- Cover for an opening in the rear panel of an optical comparator. A fitter sets a mirror through this opening while the lamp burns and the picture is on the screen, so the cover must come off with the machine running. No wires may be fixed to it.
- Panel: 1.5 mm steel sheet. The opening is 190 mm wide and 165 mm high; all positions count from its middle.
- Threads in the panel: four M4, at ±102.5 mm across and ±70 mm up and down.
- Room on the panel, seen from behind: a fan filter begins 133 mm to the left and a screw head 161 mm to the right. Other screw heads begin 106 mm above and below.
- In use it keeps out room light and dust, and carries no load.
- Yearly need: 200.

The panel round the opening carries a fan, so it cannot easily come off while the machine runs. A separate cover without wires can. It needs no strength, and a flat piece of 1.5 mm DC01 sheet, cut by laser, is enough.

It measures 220 × 195 mm and laps the opening by 15 mm on every side, which shuts out direct light without a folded rim. The four screws stand in the middle of that lap, 7.5 mm from either edge, so their 7.6 mm heads bear fully on metal. The holes are 4.5 mm for M4.

The height leaves about 9 mm to the screw heads above and below, so the hatch can be lifted off without loosening the panel. The blank is tumbled before painting, because a fitter takes it by its edges. Its corners are rounded to 4 mm.

The model, in build123d:

```python
"""Rear hatch."""

from build123d import *

X, Y, Z = Vector(1, 0, 0), Vector(0, 1, 0), Vector(0, 0, 1)
CUT = Mode.SUBTRACT


def seat(point, way, across=None):
    """A place whose z points along way: out of the work, for a screw."""
    return Location(Plane(point, x_dir=across or (Y if abs(way.X) > 0.99 else X), z_dir=way))


def seats(way, xs, ys, zs):
    return [seat((x, y, z), way) for x in xs for y in ys for z in zs]


def raised(places, height):
    return [place * Pos(0, 0, height) for place in places]


def both(half, middle=0):
    return (middle - half, middle + half)


CLEAR = {3: 3.4, 4: 4.5, 5: 5.5, 6: 6.6, 8: 9, 10: 11}
SKIN = 1.5
REAR_OPENING, REAR_LAP = (190, 165), 15  # behind a hatch without wires: the small mirror is set through it with the lamp on
REAR_HATCH_SCREWS = seats(Z, both((REAR_OPENING[0] + REAR_LAP) / 2), both(70), [SKIN])


def rod(d, span, places=(Location(),), mode=Mode.ADD):
    with Locations(*raised(places, sum(span) / 2)):
        Cylinder(d / 2, abs(span[1] - span[0]), mode=mode)


def bore(d, span, places=(Location(),)):
    rod(d, span, places, CUT)


def clear(places, thread, depth):
    bore(CLEAR[thread], (0, -depth), places)


def window(places, size, radius, span, play=0, mode=CUT):
    with BuildSketch() as sketch:
        RectangleRounded(size[0] + play, size[1] + play, radius)
    extrude([place * sketch.face() for place in raised(places, span[0])], span[1] - span[0], mode=mode)


with BuildPart() as part:
    window([Location()], REAR_OPENING, 4, (0, SKIN), play=2 * REAR_LAP, mode=Mode.ADD)
    clear(REAR_HATCH_SCREWS, 4, SKIN)

result = part.part
```
